The last gear of a steering servo is also its output shaft. Heights are from the deck. A ball bearing at 1.8 to 4.8 mm carries it by its 10 mm outer ring, another at 9.6 to 12.6 mm by its 6 mm bore. The driving pinion, 11.5 mm away, has 12 teeth (module 0.5, shift +0.4) from 3.4 to 7.2 mm; above it a wheel of 7.6 mm radius reaches 9.3 mm. An acetal sensor coupler, to be gripped without play, 8.1 mm across with two opposed notches 1.52 mm wide, lies at 5 to 6 mm; its 4 mm shaft ends at 6.4 mm. Cover lugs from 7.2 to 9.5 mm stop rotation at 6.3 mm radius, 96° each way from mid-travel, where the stop points away from the pinion and the coupler's notches lie square to that line. An O-ring, 4.8 x 0.8 mm, seals at 14.1 mm in a 6.2 mm bore. The arm's 25-tooth socket, 5.9 mm, starts at 15.3 mm, 3.7 mm deep, with an M3 screw. Stall is 1.42 N m. Our finest hob is module 0.3. 5,000 a year.

A 25-tooth spline at 5.9 mm has a module near 0.24, too fine for our hobs. With coupler keys and a stop to form as well, I choose metal injection moulding in 16MnCr5.

The wheel has 34 teeth and is 4.3 mm thick, from 2.5 to 6.8 mm, below the neighbouring wheel. Its teeth are hobbed after sintering to hold the backlash. Underneath, a seat ground to 10.005 mm, as sintering alone holds only about 0.03 mm, takes the lower bearing inside the gear, which saves height. Above the seat two 1.6 mm keys stand in the coupler's pocket, 0.08 mm wider than its notches, so that the acetal grips them.

The stop is a 2.2 mm peg at 6.3 mm radius, 2.3 mm tall. It takes 1.42 / 0.0063 = 225 N, about 290 MPa in bending, so wheel and peg are case-hardened and its foot is rounded.

The shaft is ground to 5.995 mm for the upper bearing. An O-ring groove, 4.9 mm across, is turned in it. With the M3 thread inside, that is the thinnest section: 72 MPa in torsion at stall.

CAD program (CadQuery, mm):

```python
"""Output gear. z = 0 is the wheel's underside, 2.5 mm above the deck; the levels named _Z count from the case's underside, 24.5 mm below the deck."""

import math
import cadquery as cq

DRAFT = 0.6
SIDES = (1, -1)
LEAD_IN = 0.3
BLEND_R = 0.2
STOP_R = 6.3
OUT_WHEEL = (0.5, 34, -0.4)
BACKLASH = {0.3: 0.02, 0.4: 0.008, 0.5: 0.008}  # off each tooth, by module
SPLINE_TEETH, SPLINE_D, SPLINE_ROOT, SPLINE_LAND = 25, 5.9, 5.3, 0.12  # standard 25-tooth servo spline; finer than the hobs, so the gear is moulded with it
SPLINE_NECK, SPLINE_NECK_H = 5.2, 0.6
PRESS_LEAD = 0.15
OUT_Z, OUT_WHEEL_T, OUT_HUB_D, SPLINE_Z, SHAFT_END_Z = 27.0, 4.3, 7.0, 39.5, 43.5
BEARING_D, BEARING_OD, BEARING_W = 6.0, 10.0, 3.0  # MR106
LOWER_BEARING_Z, UPPER_BEARING_Z = 26.3, 34.1
BEARING_SEAT, JOURNAL_D = BEARING_OD + 0.005, BEARING_D - 0.005  # H6 and h6 on the output gear: the bearings go on and off by hand
SEAL_Z = 38.6
SEAL_GROOVE_D = 4.9
SEAL_GROOVE_W = 1.0
STOP_PEG_D, STOP_PEG_H = 2.2, 2.3  # in one piece with the output gear
COUPLER_D = 8.4
COUPLER_T = 1.0
KEY_R = 0.8
KEY_AT = 3.1
POCKET_R = 0.3
KEY_RELIEF, SHAFT_ROOM_D, SHAFT_ROOM_H = 0.2, 4.4, 0.7  # the keys clear the standing ring, the gear clears the sensor's shaft
HORN_SCREW_D = 3.0
HORN_TAP = 6.5


def tan(degrees):
    return math.tan(math.radians(degrees))


def polar(r, degrees):
    return r * math.cos(math.radians(degrees)), r * math.sin(math.radians(degrees))


def cylinder(d, height, z=0.0):
    return cq.Workplane("XY", origin=(0, 0, z)).circle(d / 2).extrude(height)


def tip_d(gear):
    module, count, shift = gear
    return module * (count + 2 + 2 * shift)


def root_d(gear):
    return tip_d(gear) - 4.5 * gear[0]


def tooth_flank(gear, pressure=20):
    """Radius and half angle of an involute tooth, at the flank's foot, middle and tip."""
    module, count, shift = gear
    base = module * count / 2 * math.cos(math.radians(pressure))
    involute = lambda a: math.tan(a) - a
    half = (math.pi / 2 + 2 * shift * tan(pressure) - BACKLASH[module] / module) / count + involute(math.radians(pressure))
    foot, tip = max(base, root_d(gear) / 2 + 0.3 * module), tip_d(gear) / 2
    return [(r, math.degrees(half - involute(math.acos(base / r)))) for r in (foot, (foot + tip) / 2, tip)]


def teeth(gear):
    """A spur gear's outline, with a tooth on +x."""
    root, step = root_d(gear) / 2, 360 / gear[1]
    (foot, foot_half), (middle, middle_half), (tip, tip_half) = tooth_flank(gear)
    outline = cq.Workplane("XY").moveTo(*polar(foot, -foot_half))
    for at in (k * step for k in range(gear[1])):
        outline = (
            outline.threePointArc(polar(middle, at - middle_half), polar(tip, at - tip_half))
            .threePointArc(polar(tip, at), polar(tip, at + tip_half))
            .threePointArc(polar(middle, at + middle_half), polar(foot, at + foot_half))
            .threePointArc(polar(root, at + step / 2), polar(foot, at + step - foot_half))
        )
    return outline.close()


def serration(play=0.0, turn=0.0):
    """Corners of the output spline, or with play of its socket."""
    step, corners = 360 / SPLINE_TEETH, []
    land = math.degrees(SPLINE_LAND / SPLINE_D)
    for at in (turn + k * step for k in range(SPLINE_TEETH)):
        for d, angle in ((SPLINE_ROOT, land - step / 2), (SPLINE_D, -land), (SPLINE_D, land), (SPLINE_ROOT, step / 2 - land)):
            corners.append(polar(d / 2 + play, at + angle))
    return corners


def coupler(z):
    """A disc with two notches, which the keys in the output gear fill."""
    notches = (
        cq.Workplane("XY", origin=(0, 0, z))
        .pushPoints([(0, s * (KEY_AT + 1)) for s in SIDES])
        .slot2D(2 + 2 * KEY_R, 2 * KEY_R, 90)
        .extrude(COUPLER_T)
    )
    return cylinder(COUPLER_D, COUPLER_T, z).cut(notches).edges("|Z").edges(">Y or <Y").fillet(POCKET_R)


SEAT_DEPTH = LOWER_BEARING_Z + BEARING_W - OUT_Z
KEY_DEPTH = SEAT_DEPTH + KEY_RELIEF
SHAFT_L = SHAFT_END_Z - OUT_Z


def stop_peg():
    r, shoulder = STOP_PEG_D / 2, STOP_PEG_H - PRESS_LEAD
    return (
        cq.Workplane("XZ", origin=(STOP_R, 0, OUT_WHEEL_T))
        .polyline([
            (0, 0),
            (r, 0),
            (r - shoulder * tan(DRAFT), shoulder),
            (r - STOP_PEG_H * tan(DRAFT) - PRESS_LEAD, STOP_PEG_H),
            (0, STOP_PEG_H),
        ])
        .close()
        .revolve(360, (0, 0, 0), (0, 1, 0))
    )


# wheel, stop peg, hub and journal
gear = (
    teeth(OUT_WHEEL)
    .extrude(OUT_WHEEL_T)
    .union(stop_peg())
    .edges(cq.selectors.NearestToPointSelector((STOP_R, 0, OUT_WHEEL_T)))
    .fillet(BLEND_R)
    .union(cylinder(OUT_HUB_D, UPPER_BEARING_Z - OUT_Z))
    .union(cylinder(JOURNAL_D, SPLINE_Z - OUT_Z))
    .faces(">Z")
    .edges()
    .chamfer(PRESS_LEAD)
)

spline = (
    cq.Workplane("XY", origin=(0, 0, SPLINE_Z - OUT_Z))
    .polyline(serration())
    .close()
    .extrude(SHAFT_END_Z - SPLINE_Z)
)

# seal groove, neck behind the spline, and its lead-in
foot, root = SPLINE_Z - OUT_Z, SPLINE_NECK / 2
grooves = (
    cq.Workplane("XZ")
    .moveTo(SEAL_GROOVE_D / 2, SEAL_Z - OUT_Z)
    .rect(BEARING_D, SEAL_GROOVE_W, centered=(False, True))
    .moveTo(root, foot)
    .rect(BEARING_D - root, SPLINE_NECK_H, centered=False)
    .polyline([(root, SHAFT_L), (root + 1, SHAFT_L - 1), (root + 1, SHAFT_L)])
    .close()
    .revolve(360, (0, 0, 0), (0, 1, 0))
)

result = (
    gear.union(spline)
    .cut(grooves)
    .cut(cylinder(BEARING_SEAT, SEAT_DEPTH))
    .edges(cq.selectors.NearestToPointSelector((0, 0, 0)))
    .chamfer(LEAD_IN)
    .cut(cylinder(COUPLER_D, KEY_DEPTH))
    .cut(coupler(KEY_DEPTH))
    .cut(cylinder(SHAFT_ROOM_D, KEY_DEPTH + COUPLER_T + SHAFT_ROOM_H))
    .cut(cylinder(HORN_SCREW_D, HORN_TAP, SHAFT_L - HORN_TAP))
)
```
